- Joins two flat faces at right angles in a robot arm's forearm.
- Datum: the outer corner, where the bracket's two outer faces would meet.
- Face 1, the elbow's servo bracket, lies against the inside of one leg. Four M3 screws, a quarter turn apart on a 14 mm circle, one of them straight toward the corner. The circle is centred 24 mm from the corner.
- Face 2, the forearm bracket, is 25 mm wide and lies against the outside of the other leg. Same circle, centred 16.5 mm from the corner.
- M3 nuts, 5.5 mm across flats, need flat seats on both legs.
- Load: 0.44 N m opening or closing the corner in steady use, and at most 2.1 N m if the elbow servo stalls.
- Dry indoor use.
- 1,000 a year.

The load bends this piece across its thickness, so the sheet decides its strength. The weakest free section runs through the bolt hole nearest the fold: (25 − 3.2) × 2² / 6 = 14.5 mm³. That gives 30 MPa in steady use and 145 MPa at stall. 5052-H32 yields at 160 MPa or more, and it folds at a radius of one thickness, so 2 mm sheet holds with little to spare at stall.

The strap is 25 mm wide to match the forearm bracket and ends in 12.5 mm radii round both bolt circles. An 8 mm eye sits in the middle of each circle.

On the short leg the nearest hole is 9.5 mm from the corner. Its nut clears the fold by 2 mm. The holes beside the fold are drilled after bending, which would otherwise pull them oval.

The model, in CadQuery:

```python
"""L bracket."""

import cadquery as cq

M3_HOLE = 3.2
SHEET, BEND_R = 2, 2  # bend radius of one thickness
PATTERN_R, PATTERN_EYE = 7, 8  # on both legs: four M3 on a 14 circle, round an 8 eye
PATTERN = [(PATTERN_R, 0), (0, PATTERN_R), (-PATTERN_R, 0), (0, -PATTERN_R)]
STRAP_W = 25
AXIS_H = 14.5
L_REACH, L_DROP = 24, AXIS_H + SHEET


def shifted(spots, by):
    return [(x + by[0], y + by[1]) for x, y in spots]


def folded_corner(length, height, t=SHEET, r=BEND_R):
    """A folded corner: its outer faces run from the origin along +y and +z."""
    return (
        cq.Workplane("YZ")
        .polyline([(0, 0), (length, 0), (length, t), (t, t), (t, height), (0, height)])
        .close()
        .extrude(STRAP_W / 2, both=True)
        .edges("|X")
        .edges(cq.selectors.NearestToPointSelector((0, t, t)))
        .fillet(r)
        .edges("|X")
        .edges(cq.selectors.NearestToPointSelector((0, 0, 0)))
        .fillet(r + t)
    )


def strap_end(plane, reach, depth, eye=PATTERN_EYE):
    """A bracket's leg from the fold at y = 0 to its round end, with the eye and its four M3 holes."""
    return (
        cq.Workplane(plane)
        .moveTo(-STRAP_W / 2, 0)
        .lineTo(STRAP_W / 2, 0)
        .lineTo(STRAP_W / 2, reach)
        .threePointArc((0, reach + STRAP_W / 2), (-STRAP_W / 2, reach))
        .close()
        .pushPoints([(0, reach)])
        .circle(eye / 2)
        .pushPoints(shifted(PATTERN, (0, reach)))
        .circle(M3_HOLE / 2)
        .extrude(depth)
    )


bracket = (
    folded_corner(L_REACH + STRAP_W, L_DROP + STRAP_W)
    .intersect(strap_end("XY", L_REACH, L_DROP + STRAP_W))
    .intersect(strap_end("XZ", L_DROP, -(L_REACH + STRAP_W)))
)

result = bracket
```
